The cutting head of a laser machine hangs from one plate, which rides on a rail carriage and is pulled by a belt. 300 a year.

Datum: the middle of the carriage's top; x along the travel, y to the rear.

- Carriage below: M3 threads 4.5 deep on a 25 x 25 square.
- Belt over the top at y = 0, 15 wide. Two clamps at x = ±24, each with M3 screws at y = ±13.
- Optics at (0, −55): a 25 mm lens tube comes up into the plate and ends 1 mm below its top. A mirror block above and a 48 mm flange below are joined by M3 screws at y = −55 ± 19.5.
- Switch flag below, M3 screws at (0, 29) and (−14, 29).
- Cable bracket on top, M4 screws at (10, 28) and (24, 28).
- Head 0.8 kg in all; belt pull up to 90 N, with constant reversals.

Every gram here is accelerated at each engraved line, yet mirror and lens must keep their alignment. One milled plate of 6061-T6, 8 mm thick, does both at about 0.14 kg.

It is 64 mm wide over the carriage and narrows to 48 mm at the front, the width of the lens flange. The taper removes metal where nothing is fixed.

The lens tube gets a 26 mm hole, so it never touches the plate; the flange below locates it. The M3 screws pass through 3.4 mm holes and clamp flange, plate and mirror block as one stack.

The carriage's screw heads sink 3.5 mm, just below the surface, so nothing stands up beside the belt. The 4.5 mm left under them lets an M3 x 8 screw enter the carriage by 3.5 mm.

Clamps, flag and cable bracket all use threads tapped through the plate, which saves nuts.

CAD program (FreeCAD, mm):

```python
"""Carriage plate."""

import FreeCAD as App
import Part
from FreeCAD import Vector

CLEAR = {3: 3.4, 4: 4.5, 5: 5.5, 6: 6.6, 8: 9}  # ISO 273, medium
BLOCK_HOLES = 25
OVERHANG = 55  # nozzle before the X rail
CARRIAGE_T = 8
BLOCK_GRIP, COUNTERBORE = 4.5, 6.5  # under and round the heads of the carriage's screws
CLAMP_HOLES = 26
CLAMP_APART = 48
LINK_HOLES = 14
CHAIN_FOOT_X, CHAIN_FOOT_Y = 17, 28
CARRIAGE_HALF = 32
HOME_FLAG_HOLES = (32, 46)
HOME_FLAG_OUT = 29
SLEEVE_RIM = 48
SLEEVE_HOLES = 39
LENS_TUBE = 25
SIDES = (-1, 1)


def grid(w, h, centre=(0, 0)):
    """The corners of a hole pattern; two points if w or h is 0."""
    return sorted({(centre[0] + i * w / 2, centre[1] + j * h / 2) for i in SIDES for j in SIDES})


def drills(radius, points, bottom=-1):
    """Cylinders from the height bottom to above the plate."""
    return [Part.makeCylinder(radius, CARRIAGE_T + 1 - bottom, Vector(x, y, bottom)) for x, y in points]


w, nose = CARRIAGE_HALF, SLEEVE_RIM / 2
corners = [(-nose, -OVERHANG - nose), (nose, -OVERHANG - nose), (w, -22), (w, 42), (-w, 42), (-w, -22)]
outline = Part.makePolygon([Vector(x, y, 0) for x, y in corners + corners[:1]])
plate = Part.Face(outline).extrude(Vector(0, 0, CARRIAGE_T))

# the upright edges, but for the two at the bends in the sides
upright = [e for e in plate.Edges if abs(e.CenterOfMass.z - CARRIAGE_T / 2) < 0.01]
plate = plate.makeFillet(4, [e for e in upright if abs(e.CenterOfMass.y + 22) > 0.01])

holes = drills(CLEAR[3] / 2, grid(BLOCK_HOLES, BLOCK_HOLES))
holes += drills(COUNTERBORE / 2, grid(BLOCK_HOLES, BLOCK_HOLES), BLOCK_GRIP)
holes += drills(3 / 2, grid(CLAMP_APART, CLAMP_HOLES) + [(w - back, HOME_FLAG_OUT) for back in HOME_FLAG_HOLES])
holes += drills(4 / 2, grid(LINK_HOLES, 0, (CHAIN_FOOT_X, CHAIN_FOOT_Y)))
holes += drills(LENS_TUBE / 2 + 0.5, [(0, -OVERHANG)])
holes += drills(CLEAR[3] / 2, grid(0, SLEEVE_HOLES, (0, -OVERHANG)))

result = plate.cut(holes)
Part.show(result)
```
